The shaft of this small slider is both motor shaft and drive screw. It turns at up to 3,600 rpm and moves a nut with M3 x 0.5 right-hand thread, 6H.

Distances start at the rear thrust face, along the axis:

- thrust faces at 0 and 87.5, the rear one a spring tongue that presses with 4 N and takes up the end play, the front one a shim; a 1.5 steel ball must touch each at a point, and the shaft has to hold both balls
- rear bearing, bore 2.4, from 0.3 to 2.35
- rotor sleeve, bore 2.4, from 2.6 to 9.4, bonded on and needing a stop at its front
- a passage of 3.3 bore from 10.05 to 11.9, through which the shaft is fitted from behind
- the nut, anywhere from 12.2 to 83.3
- front bearing, bore at least 2.4, from 85.8 onwards

The axial load is at most 7 N, the torque 1.2 mN m. Air is -20 to 50 °C, with grease on thread and bearings. 20,000 a year are needed.

The thread covers most of the length, so I start from stainless 304 wire and roll it, which is fast and leaves smooth flanks. A lathe then finishes each end, with journal and ball pocket in one holding so that they run true to each other.

The crests are 2.96 mm, which suits 6g and passes the 3.3 bore. The core of about 2.44 mm buckles only above 400 N, against 7 N of load.

Both journals are 2.36 mm, 0.04 under the smallest bores. The rear one continues as the seat for the sleeve, which stops on the end of the thread 9.05 mm from the shaft's end.

Each end has a 1.55 mm pocket that takes the ball past its middle and leaves 0.35 of its crown out. The shaft is therefore 87.5 - 2 x 0.35 = 86.8 mm long. A ball bears close to the axis, so thrust costs little torque. Chamfers of 0.2 ease the journals into their bearings.

The part in build123d (millimetres):

```python
"""Lead screw. Along z from its rear end."""

import math
from build123d import *

SPAN = 74.5  # between the end walls of the slider's frame
BOND_PLAY = 0.04  # room for the adhesive in a round seat
SHEET = 1.2
CUP_H = 4.8
JOURNAL_BORE = 2.4
JOURNAL_D = JOURNAL_BORE - BOND_PLAY  # the rear journal is also the seat of the rotor sleeve
JOURNAL_CHAMFER = 0.2
BALL_D = 1.5
BALL_PROUD = 0.35  # of its crown
BALL_POCKET_D = 1.55
DRILL_POINT = 118
BALL_POCKET_DEPTH = BALL_D / 2 * (1 + 1 / math.sin(math.radians(DRILL_POINT / 2))) - BALL_PROUD  # to the drill's point
SHIM_T = 0.5  # chosen from 0.2 to 0.8, in tenths, by the gauged depth from the motor's back to the front bearing's floor
TIP_FLANGE_T = 0.9
TIP_BORE_DEPTH = 2.2
PLATE_T = 1.5
TONGUE_EYE = (-2.8, 3)  # the slot round the tongue ends in two wide eyes, which spread the stress
TONGUE_BEND_X = TONGUE_EYE[0]  # between the eyes
TONGUE_BEND_R = 2
TONGUE_ANGLE = 2
MAGNET_L = 6.4
SLEEVE_FLANGE_T = 0.4  # an overload moves the rotor back by 0.25, until this flange meets the rear bearing; the tongue then bears 5.7 N, at 1100 MPa
SLEEVE_L = MAGNET_L + SLEEVE_FLANGE_T
SCREW_D = 3
CREST_D = SCREW_D - 0.04  # 6g
PITCH = 0.5
THREAD_DEPTH = 0.26
THREAD_ROOT_W = 0.12
TIP_JOURNAL_L = 1.5
MOTOR_FRONT = -SHEET
SEAM_X = MOTOR_FRONT - CUP_H
MOTOR_REAR = SEAM_X - CUP_H
PLATE_BACK = MOTOR_REAR - PLATE_T
TIP_FACE = SPAN - TIP_FLANGE_T
SHIM_X = TIP_FACE + TIP_BORE_DEPTH - SHIM_T
MAGNET_X = SEAM_X - MAGNET_L / 2
SLEEVE_X = MAGNET_X - SLEEVE_FLANGE_T
TONGUE_SIN, TONGUE_COS = math.sin(math.radians(TONGUE_ANGLE)), math.cos(math.radians(TONGUE_ANGLE))
TONGUE_KNEE = (TONGUE_BEND_X + TONGUE_BEND_R * TONGUE_SIN, TONGUE_BEND_R * (1 - TONGUE_COS))
REAR_BALL_X = PLATE_BACK + TONGUE_KNEE[1] + (BALL_D / 2 - TONGUE_KNEE[0] * TONGUE_SIN) / TONGUE_COS
SCREW_X = REAR_BALL_X - BALL_D / 2 + BALL_PROUD
SCREW_L = SHIM_X - BALL_PROUD - SCREW_X
SEAT_L = SLEEVE_X + SLEEVE_L - SCREW_X  # the sleeve stops on the end of the thread
THREAD_END = SCREW_L - TIP_JOURNAL_L - (CREST_D - JOURNAL_D) / 2


def half_section(points):
    """The face that a round piece is revolved from: (radius, z) corners."""
    with BuildSketch(Plane.XZ) as section:
        Polygon(*points, align=None)
    return section.sketch


journal, root_r, r, pocket = JOURNAL_D / 2, CREST_D / 2 - THREAD_DEPTH, CREST_D / 2, BALL_POCKET_D / 2
end = [(0, BALL_POCKET_DEPTH), (pocket, BALL_POCKET_DEPTH - pocket / math.tan(math.radians(DRILL_POINT / 2))), (pocket, 0), (journal - JOURNAL_CHAMFER, 0), (journal, JOURNAL_CHAMFER)]
section = half_section([*end, (journal, SEAT_L), (r, SEAT_L), (r, THREAD_END), (journal, SCREW_L - TIP_JOURNAL_L), *[(x, SCREW_L - z) for x, z in reversed(end)]])
rise = THREAD_DEPTH + 0.03
mouth = THREAD_ROOT_W / 2 + rise * math.tan(math.radians(30))
with BuildPart() as groove:
    with BuildLine():
        path = Helix(PITCH, PITCH, r)
    with BuildSketch(Plane.XZ):
        Polygon((root_r, -THREAD_ROOT_W / 2), (root_r + rise, -mouth), (root_r + rise, mouth), (root_r, THREAD_ROOT_W / 2), align=None)
    sweep(path=path, is_frenet=True)
turns = math.ceil((THREAD_END - SEAT_L) / PITCH) + 3  # it runs out at both ends
with BuildPart() as screw:
    revolve(section, Axis.Z)
    with Locations(*[(0, 0, THREAD_END + (1 - k) * PITCH) for k in range(turns)]):
        add(groove.part, mode=Mode.SUBTRACT)

result = screw.part
```
